Rear wall of an open box for returned books, carried by a robot. The box is 454 mm wide outside and 290 mm high.

From the middle of the wall's lower edge:

- Two pine posts, 48 mm square, stand against its inner face with centres 194 mm to each side. They end 230 mm up.
- The box floor, 12 mm thick, meets it flush with the lower edge.
- The side walls butt against its inner face at both ends.
- Rubber guards straddle the rim's corners and are moulded to suit the wall.

The full box holds 500 N of books, of which about 100 N hang on this wall. People also lean on the rim; count on 150 N at its middle. It should feel at home in a library. We make 400 boxes a year.

Plywood needs no tool, looks right among bookshelves and doesn't ring when books drop in. I route the wall from 9 mm board, 454 x 290 mm, with all its holes in the same set-up.

The rim is the test. With 150 N at its middle and the posts 388 mm apart, the moment is 14.6 N m. Spread over a strip of 150 mm this gives about 7 MPa, which plywood bears easily.

Four 4 mm screws go into the posts, 25 and 200 mm up, the upper pair 30 mm below the posts' ends. Two 3 mm screws, 6 mm up, meet the floor in the middle of its thickness, and glue along the seams shares the load. All six holes are countersunk from outside, so that no head catches a sleeve.

The model, in FreeCAD:

```python
"""Box back, drawn lying on its inner face: x runs along the wall, y up it and z outward."""

import FreeCAD as App
import Part
from FreeCAD import Vector

DOWN = Vector(0, 0, -1)
BOTH = (1, -1)
LOAD_X = 194
CLEAR = {3: 3.4, 4: 4.5, 5: 5.5, 6: 6.6, 10: 11, 12: 13}
BOX_W = 454
BOX_H = 290
PLY = 9
FLOOR = 12
WALL_SCREW_Z = (25, 200)
FLOOR_SCREW_X = (-60, 60)


def hole(at, along, d, depth, countersink):
    """The cutter of a countersunk hole: a 90 degree cone at the mouth, then the bore."""
    r, sink = d / 2, countersink / 2
    mouth = Part.makeCone(sink, r, sink - r, at, along)
    bore = Part.makeCylinder(r, depth - (sink - r), at + along * (sink - r), along)
    return mouth.fuse(bore)


END_WALL_SCREWS = {4: [(i * LOAD_X, z) for i in BOTH for z in WALL_SCREW_Z], 3: [(x, FLOOR / 2) for x in FLOOR_SCREW_X]}
width = BOX_W
screws = END_WALL_SCREWS

board = Part.makeBox(width, BOX_H, PLY, Vector(-width / 2, 0, 0))
board = board.cut([hole(Vector(*p, PLY), DOWN, CLEAR[d], PLY, 2 * d) for d, spots in screws.items() for p in spots])

result = board
Part.show(result)
```
